A toy parrot stands with one foot on each of two rough brown logs. Please design the one on the far side of the box.

Datum: the log's middle at deck level, x forward, y outward, z up. The deck isn't flat here: a raised lap falls from z 1.3 at y -19 to z 0 at y 19. Two 2 mm tapping screws come up through 2 mm of deck at (±29, 0) and reach z 4.7. The foot is 33 mm long and 8.4 mm wide, 13 mm across its front toes, with its underside at z 5.9 and its ankle at (-7.5, -2.5). It has two 2.6 mm pegs, 3 mm long, at (-20, -2.5) and (-2, -2.5), and is cemented in.

Ahead, the bowl's hole begins at x 38. A guide post at x -10 reaches y -13.5. Children will pull at the bird. We need 50,000 a year.

Seen only from above, the log can be an open-backed ABS shell with a 1.7 mm wall, moulded in brown so that it needs no paint.

It is 75 mm long at its foot, with ends that lean in at 32 degrees. Furrows, knots and bulges all face up, so the mould releases them without slides. The underside is cut to the slope of the lap, and the log stands without a gap.

Two bosses with 1.6 mm pilots take the screws, which bite about 4 mm. The foot gets a flat seat at z 5.9, and two bosses with 2.65 mm holes. That leaves 0.05 mm on the diameter for cement. The holes go right through, so the pegs never bottom.

Under the seat the wall is only 1.3 mm. To keep that much, the hollow's roof stays near z 4.6 right to the end of the heel, at x -24.9. If it rose from x -19, as the log's top does, about 0.4 mm would be left near x -24.5, which is too thin to mould soundly. Just behind the heel the log is about 3.5 mm thick for this, and a sink mark there is lost in the bark.

The log's inner flank stays bare, so the foot sits on its seat. A stud there would need a base, and one that rises to z 6.0 under the foot's inner edge is 0.1 mm above the seat and makes the foot stand crooked. Nothing in this toy needs a stud.

The model, in CadQuery:

```python
"""Far log."""

import math
import cadquery as cq

BOX_H = 66
FLAP_STEP, FLAP_W = 1.3, 38  # the far half of the deck laps over the near one, like a carton's flap
PILOT = 1.6
BOSS_D = 4.4
CEMENT_GAP = 0.05  # small outside parts are solvent-cemented, so that a child can't pull them off
LOG_X, LOG_Y, LOG_L, LOG_END_SLOPE, LOG_SEAT = -24, 19, 75, 32, 5.9
LOG_ROWS = [(-41, -7, 9, -9, 8, 2.6, -1), (-31, -8, 10, -9, 8.5, 2.6, -1), (-19, -8, 11, -9, 7.5, 2.6, -1), (-6, -9, 10, -9, 7.3, 2.8, -1),
            (6, -9, 10, -9, 7.3, 2.8, -1), (16, -8, 8, -9, 7.3, 2.5, -1), (28, -8, 8, -9, 8.2, 2.5, -1), (41, -9, 8, -9, 7.5, 2.5, -1)]
LOG_HEEL_ROW = (-26, -8, 10.5, -9, 8.1, 2.6, -1)  # one more row for the hollow, whose roof stays low as far back as the foot's heel
LOG_SCREW_XS = (-29, 29)
KNOTS = [(-26, 4.5, 3), (21, -3.2, 2.6), (-28, -3.5, 2.2), (27, 4, 2.2)]  # x, y, radius
BULGES = [(5, 4.6), (12, -3.9), (-22, -3.2)]  # places
FURROWS = [(-15, 7, 14, 4), (-5, 8, 11, -6), (15, 2.8, 12, -5), (17, 6.4, 9, 3), (29, 0, 10, 8), (-30, 0.5, 9, -6), (-21, -5.5, 10, 3), (15, -0.8, 8, 10), (29, -5.5, 8, -4)]  # x, y, length, turn
ANKLE = (-31.5, 74.3)
LEG_Y = 16.5
FOOT_PEG_D = 2.6
FOOT_PEG_XS = (-12.5, 5.5)


def boss(at, d, start, end, draft=0.7):
    """A round boss that is d across at its free end."""
    height = start - end
    return cq.Solid.makeCone(d / 2, d / 2 + height * math.tan(math.radians(draft)), height, cq.Vector(*at, end))


def hole(at, d, start, end):
    return cq.Workplane("XY", origin=(*at, start)).circle(d / 2).extrude(end - start)


def surface(solid, x, y):
    """Where a ray from above first meets the solid, and the normal there."""
    inside = cq.Edge.makeLine(cq.Vector(x, y, 0), cq.Vector(x, y, 20)).intersect(solid)
    point = max((v.Center() for v in inside.Vertices()), key=lambda p: p.z)
    roof = max(solid.Faces(), key=lambda f: f.Center().z)
    return point, roof.normalAt(point)


def section(x, y0, y1, z0, z1, n, mid, slope):
    """The outline across x: y0 to y1 wide at height mid, z0 to z1 high; n is 2 for an ellipse and more for a fuller one. Both halves lean in from mid by the draft."""
    y, half, edges = (y0 + y1) / 2, (y1 - y0) / 2, []
    for high in (z1 - mid, z0 - mid):
        lean = min(slope * abs(high), 0.6 * half)
        turns = [k * math.pi / 400 for k in range(401)]
        rise = [abs(math.sin(t)) ** (2 / n) if 0 < k < 400 else 0 for k, t in enumerate(turns)]
        fine = [cq.Vector(x, y + (half - lean * r) * math.copysign(abs(math.cos(t)) ** (2 / n), math.cos(t)), mid + high * r) for t, r in zip(turns, rise)]
        run = [0]
        for a, b in zip(fine, fine[1:]):
            run.append(run[-1] + (b - a).Length)
        points = [fine[0]]
        for k in range(1, 12):
            s = run[-1] * k / 12
            i = sum(r <= s for r in run) - 1
            points.append(fine[i] + (fine[i + 1] - fine[i]) * ((s - run[i]) / (run[i + 1] - run[i])))
        points.append(fine[-1])
        ways = [cq.Vector(0, -lean, way * high).normalized() * (run[-1] / 12) for way in (1, -1)]
        edges.append(cq.Edge.makeSpline(points, tangents=ways, parameters=list(range(13)), scale=False))
    return cq.Wire.assembleEdges(edges)


def even(rows):
    """Rows at even steps, on curves that pass through the given ones and never overshoot them."""
    steps = [math.hypot(b[0] - a[0], max(abs(v - u) for u, v in zip(a[1:5], b[1:5]))) for a, b in zip(rows, rows[1:])]
    rates = [[(v - u) / h for u, v in zip(a, b)] for a, b, h in zip(rows, rows[1:], steps)]
    slopes = [rates[0], *([2 * p * q / (p + q) if p * q > 0 else 0 for p, q in zip(a, b)] for a, b in zip(rates, rates[1:])), rates[-1]]
    out, count = [], max(round(sum(steps) / 4), 12)
    for i in range(count):
        s, k = i * sum(steps) / (count - 1), 0
        while k < len(steps) - 1 and s > steps[k]:
            s, k = s - steps[k], k + 1
        t, h = s / steps[k], steps[k]
        out.append([(1 + 2 * t) * (1 - t) ** 2 * a + t * (1 - t) ** 2 * h * p + t * t * (3 - 2 * t) * b + t * t * (t - 1) * h * q for a, b, p, q in zip(rows[k], rows[k + 1], slopes[k], slopes[k + 1])])
    return out


def neighbours(rows):
    return [(rows[max(k - 1, 0)], rows[min(k + 1, len(rows) - 1)]) for k in range(len(rows))]


def lofted(rows, wall=0, draft=1.5):
    """A smooth solid along x through rows (x, y0, y1, z0, z1, fullness, widest line); with wall, the room inside."""
    if wall:
        rows = [(r[0], *(r[i] + wall * math.hypot(1, (b[i] - a[i]) / (b[0] - a[0])) * (1 if i % 2 else -1) for i in range(1, 5)), *r[5:]) for r, (a, b) in zip(rows, neighbours(rows))]
    rows = even(rows)
    steep = [min(math.hypot(1, max(abs(b[1] - a[1]), abs(b[2] - a[2])) / (b[0] - a[0])), 4) for a, b in neighbours(rows)]
    return cq.Solid.makeLoft([section(*r, math.tan(math.radians(draft)) * s) for r, s in zip(rows, steep)])


def flap():
    return (
        cq.Workplane("YZ")
        .polyline([(0, BOX_H - 0.5), (FLAP_W, BOX_H - 0.5), (FLAP_W, BOX_H), (0, BOX_H + FLAP_STEP)])
        .close()
        .extrude(73.2, both=True)
    )


def log_ends(inset):
    x, run = LOG_L / 2 - inset, math.tan(math.radians(LOG_END_SLOPE))
    return (
        cq.Workplane("XZ")
        .polyline([(-x - 2 * run, -2), (x + 2 * run, -2), (x - 12 * run, 12), (-x + 12 * run, 12)])
        .close()
        .extrude(20, both=True)
    )


def foot_seat(x, y):
    """The outline that a string makes round the heel and toe circles, cut down to the seat."""
    heel, toe, r0, r1 = x - 13, x + 13, 4.4, 7
    c = (r0 - r1) / (toe - heel)
    s = math.sqrt(1 - c * c)
    return (
        cq.Workplane("XY", origin=(0, 0, LOG_SEAT))
        .moveTo(heel + r0 * c, y - r0 * s)
        .lineTo(toe + r1 * c, y - r1 * s)
        .threePointArc((toe + r1, y), (toe + r1 * c, y + r1 * s))
        .lineTo(heel + r0 * c, y + r0 * s)
        .threePointArc((heel - r0, y), (heel + r0 * c, y - r0 * s))
        .close()
        .extrude(12 - LOG_SEAT)
    )


FOOT_PLACE = (ANKLE[0] - LOG_X, LEG_Y - LOG_Y)


def log():
    """The log as it would stand on a flat deck; y points outward."""
    skin = lofted(LOG_ROWS)
    wood = cq.Workplane(obj=skin).intersect(log_ends(0))
    wood = wood.faces("<X or >X").edges().filter(lambda e: e.Length() > 15 and e.Center().z > 3).fillet(1.2)
    for x, y, length, turn in FURROWS:
        point, normal = surface(skin, x, y)
        furrow = (
            cq.Workplane("XZ")
            .moveTo(-length, 0)
            .spline([(0, 1.65), (length, 0)], includeCurrent=True)
            .close()
            .revolve(360, (0, 0, 0), (1, 0, 0))
        )
        wood = wood.cut(furrow.rotate((0, 0, 0), (0, 0, 1), turn).translate(point + normal * 1.1))
    for x, y, r in KNOTS:
        point, normal = surface(skin, x, y)
        knot = (
            cq.Workplane("XZ")
            .polyline([(0, -1.3), (r + 0.6, -1.3), (0.55 * r, 0.6), (0.38 * r, 0.6), (0, 0.2)])
            .close()
            .revolve(360, (0, 0, 0), (0, 1, 0))
        )
        place = cq.Plane(origin=point, normal=normal + cq.Vector(0, 0, 0.25))
        wood = wood.union(cq.Workplane(obj=knot.val().moved(cq.Location(place))))
    for place in BULGES:
        bulge = (
            cq.Workplane("XZ")
            .moveTo(0, -1)
            .lineTo(6.2, -1)
            .spline([(5.6, 2.6), (3.4, 5.4)], includeCurrent=True)
            .lineTo(0, 5.6)
            .close()
            .revolve(360, (0, 0, 0), (0, 1, 0))
        )
        wood = wood.union(bulge.translate((*place, 0)))
    x, y = FOOT_PLACE
    wood = wood.cut(foot_seat(x, y))  # seat of the foot
    room = lofted([(*r[:4], min(r[4], LOG_SEAT + 0.4) if -30 < r[0] < 20 else r[4], *r[5:]) for r in sorted([*LOG_ROWS, LOG_HEEL_ROW])], 1.7)
    wood = wood.cut(cq.Workplane(obj=room).intersect(log_ends(1.7)))
    for screw_x in LOG_SCREW_XS:
        wood = wood.union(cq.Workplane(obj=boss((screw_x, 0), BOSS_D, 6.9, -1)))
        wood = wood.cut(hole((screw_x, 0), PILOT, -1, 5.2))
    for peg_x in FOOT_PEG_XS:
        wood = wood.union(cq.Workplane(obj=boss((x + peg_x, y), 4.8, LOG_SEAT - 0.9, 2.8)))
        wood = wood.cut(hole((x + peg_x, y), FOOT_PEG_D + CEMENT_GAP, 2, LOG_SEAT))
    return wood.intersect(cq.Workplane("XY").box(100, 40, 12, centered=(True, True, False)))


far = log().cut(flap().translate((-LOG_X, -LOG_Y, -BOX_H)))  # it stands on the raised flap

result = far
```
